- Joins a removable deck to the side of a frame post. Both are welded structures, so the gap between them varies.
- Datum: the deck's underside and the post's outer face; y points outward.
- The post is 20 mm wide and has an M6 thread 18.5 mm below the deck.
- An adjusting sleeve, M14 x 1 outside and 12 mm long, must screw through this part on that thread's axis until it touches the post. The M6 screw then clamps the sleeve.
- The part's nominal gap to the post is 3 mm, and it must work from 0 to 6.
- A stainless angle lies under the deck and ends at y = 3.
- Other parts begin 33.5 mm below the deck, except at half of the posts: there a round cap rises beside the part to 7.5 mm below the deck, and its nearest point is 15.5 mm to one side of the thread's axis.
- Braking puts about 35 N sideways on each joint.
- 480 a year.

With 480 a year and one thread each, I want the simplest block: flat bar in 304, sawn to length and welded to the stainless deck and the angle's edge.

It hangs 30 mm down, 3.5 mm short of the parts below. The M14 x 1 thread is 18.5 mm down, opposite the post's thread, with 4.5 mm of metal under it. A width of 25 mm leaves 5.5 mm on either side, and passes the round cap with 3 mm to spare.

6 mm of thickness gives six turns of thread. That is enough, because the screw's clamping force runs through the sleeve into the post and doesn't bend the lug. The lug only carries the 35 N from braking. The sleeve is twice as long as the lug is thick, so it can bridge a gap of up to 6 mm and still fill the thread. The thread is cut after welding, from a jig, so weld pull doesn't shift it.

The model, in build123d:

```python
"""Deck lug. Hangs from the deck beside an angle's edge. Origin: the middle of the inner face's top edge; +y points outward."""

from build123d import *

DECK_TOP = 197
DECK_T = 2.5
DECK_Z = DECK_TOP - DECK_T
ANGLE_H = 30
DECK_SCREW_Z = 176
DECK_LUG_W = 25
DECK_LUG_T = 6
SLEEVE_THREAD = 14

with BuildPart() as lug:
    Box(DECK_LUG_W, DECK_LUG_T, ANGLE_H, align=(Align.CENTER, Align.MIN, Align.MAX))
    with Locations(Plane.XZ), Locations((0, DECK_SCREW_Z - DECK_Z)):
        Hole(SLEEVE_THREAD / 2)  # M14 x 1

result = lug.part
```
